In a fibre cleaver this part carries the blade's bracket along a ball guide for 11 mm, 48,000 times; x is from the cut plane, y from the tool's front, z from the bench, all at the forward end of travel. The guide block's face is at x -9.5, centred on y 24, z 11, 12 mm high and 16 long, with two M2 threads 8 mm apart in height and only 1.5 deep. The bracket lies against x -3.6, on M2 shoulder screws at y 13.3, z 11 and y 39.2, z 15.6, with an M3 height screw and an M2 lock screw from below at x -1.4, y 43.1 and 38.7. A 4 mm spring on a 3 mm pin pushes rearward with 1.3 N at x -6.55, z 6.5; a sprung 2.95 mm latch pin stands at x -6.8, y 43.5; a lever at x -1.4 to 2.6 pushes forward at y 51.3, z 9 to 16. Cover and deck are at z 3 and 19.5; 20,000 a year.

Two parallel faces 5.9 mm apart, bores along three axes and small loads suit a zinc die casting, with the bores and threads finished in a jig. It is 41.3 mm long and 15.1 high, inside the room between cover and deck.

The guide block's threads are the awkward point. Counterbores 3.2 mm deep leave 2.7 mm under the heads, so M2 x 4 screws enter by 1.3 mm and don't bottom. A ledge under the block sets the carriage level, so the screws needn't locate it.

The latch pin runs in an upright reamed 3.0 mm bore that also holds its spring. The drive spring enters a pocket 4.2 mm across and 6 deep, and its guide pin is pressed 3.8 mm into the hole beyond. A shelf reaches out under the bracket for the height and lock screws. At the rear a lug extends to x 0.3, which gives the lever 1.7 mm of width to push on.

CAD program (FreeCAD, mm):

```python
"""Carriage."""

import math

import FreeCAD as App
import Part
from FreeCAD import Vector

DRAFT = 1
PAD_X = 6.8
CARRIAGE_X = (-9.5, -3.6)
CARRIAGE_Y = (10, 51.3)
CARRIAGE_Z = (3.6, 18.7)
BRACKET_SCREWS = [(13.3, 11), (39.2, 15.6)]
LOCK_SCREW = (-1.4, 38.7)
HEIGHT_SCREW = (-1.4, 43.1)
LOCK_SEAT = 5.6
RAIL_Z = 11
BLOCK_W = 12
BLOCK_L = 16
BLOCK_SCREWS = (RAIL_Z - 4, RAIL_Z + 4)
BLOCK_Y, BLOCK_SINK = 24, 3.2
DRIVE_X, DRIVE_Z, DRIVE_Y = -6.55, 6.5, (2.55, 16)
GUIDE_D = 3
GUIDE_GRIP = 3.8
LATCH_X, LATCH_Y = -PAD_X, 43.5
LATCH_SEAT = 6.2
LEFT = Vector(-1, 0, 0)
RIGHT = Vector(1, 0, 0)
BACK = Vector(0, 1, 0)
UP = Vector(0, 0, 1)
DOWN = Vector(0, 0, -1)


def section(x, ys, zs, radius):
    """A rectangular wire across x, with rounded corners if there is a radius."""
    (y0, y1), (z0, z1) = ys, zs
    if not radius:
        corners = [(y0, z0), (y1, z0), (y1, z1), (y0, z1), (y0, z0)]
        return Part.makePolygon([Vector(x, y, z) for y, z in corners])
    arcs = []
    for y, z, start in [
        (y1 - radius, z1 - radius, 0),
        (y0 + radius, z1 - radius, 90),
        (y0 + radius, z0 + radius, 180),
        (y1 - radius, z0 + radius, 270),
    ]:
        angles = [math.radians(start + turn) for turn in (0, 45, 90)]
        arcs.append(Part.Arc(*[
            Vector(x, y + radius * math.cos(a), z + radius * math.sin(a))
            for a in angles
        ]))
    edges = []
    for arc, following in zip(arcs, arcs[1:] + arcs[:1]):
        edges.append(arc.toShape())
        edges.append(Part.LineSegment(arc.EndPoint, following.StartPoint).toShape())
    return Part.Wire(edges)


def drafted(x, along, ys, zs, length, angle, radius=0):
    """Extrudes a rectangle from x with walls that lean in by the angle."""
    (y0, y1), (z0, z1) = ys, zs
    inset = length * math.tan(math.radians(angle))
    base = section(x, ys, zs, radius)
    end = section(
        x + along.x * length,
        (y0 + inset, y1 - inset),
        (z0 + inset, z1 - inset),
        radius - inset if radius else 0,
    )
    return Part.makeLoft([base, end], True, True)


def reamed(at, along, drill, ream, depth):
    """A drilled and reamed bore that runs from a point along a direction."""
    return Part.makeCylinder(ream / 2, depth - 0.5, at, along).multiFuse([
        Part.makeCylinder(drill / 2, depth, at, along),
        Part.makeCone(drill / 2, 0, 0.3 * drill, at + along * depth, along),
    ])


(x0, x1), (y0, y1), (z0, z1) = CARRIAGE_X, CARRIAGE_Y, CARRIAGE_Z
carriage = drafted(x1, LEFT, (y0, y1), (z0, z1), x1 - x0, DRAFT, 0.8)

# the shelf for the lock and height screws
front, step, rear = LOCK_SCREW[1] - 3, LOCK_SCREW[1] + 2, HEIGHT_SCREW[1] + 2.4
shelf = drafted(x1, RIGHT, (step, rear), (z0, z0 + 4), 5.3, 0.6, 0.5).fuse(
    drafted(x1, RIGHT, (front, step + 2.3), (LOCK_SEAT, z0 + 4), 5.3, 0.6, 0.5)
)
carriage = carriage.fuse(shelf)

# datum ledge under the guide block
carriage = carriage.fuse(
    drafted(
        x0, LEFT,
        (BLOCK_Y - BLOCK_L / 2, BLOCK_Y + BLOCK_L / 2),
        (z0 + 0.15, RAIL_Z - BLOCK_W / 2),
        1.2, DRAFT,
    )
)

# the lever pushes here
carriage = carriage.fuse(drafted(x1, RIGHT, (y1 - 3, y1), (8.4, 17), 3.9, DRAFT, 0.5))
carriage = carriage.removeSplitter()

carriage = carriage.cut(drafted(x1, LEFT, (27.8, 35), (z0 + 1.8, z1 - 1.8), 3.8, 3, 1))

for z in BLOCK_SCREWS:
    seat = Vector(x1, BLOCK_Y, z)
    seat_end = 4.4 / 2 - BLOCK_SINK * math.tan(math.radians(3))
    carriage = carriage.cut(Part.makeCone(4.4 / 2, seat_end, BLOCK_SINK, seat, LEFT))
    carriage = carriage.cut(Part.makeCylinder(2.4 / 2, 6, seat, LEFT))

bores = [
    reamed(Vector(LATCH_X, LATCH_Y, z1), DOWN, 2.8, 3, z1 - LATCH_SEAT - 0.05),
    Part.makeCylinder(4.2 / 2, DRIVE_Y[1] - y0, Vector(DRIVE_X, y0, DRIVE_Z), BACK),
    reamed(
        Vector(DRIVE_X, DRIVE_Y[1], DRIVE_Z), BACK,
        GUIDE_D - 0.2, GUIDE_D - 0.02, GUIDE_GRIP + 0.6,
    ),
    Part.makeCylinder(3 / 2, 5, Vector(*HEIGHT_SCREW, z0), UP),
    Part.makeCylinder(2.4 / 2, 2.5, Vector(*LOCK_SCREW, LOCK_SEAT), UP),
]
for y, z in BRACKET_SCREWS:
    bores.append(Part.makeCylinder(2 / 2, 6.8, Vector(x1, y, z), LEFT))
for bore in bores:
    carriage = carriage.cut(bore)

result = carriage.removeSplitter()
Part.show(result)
```
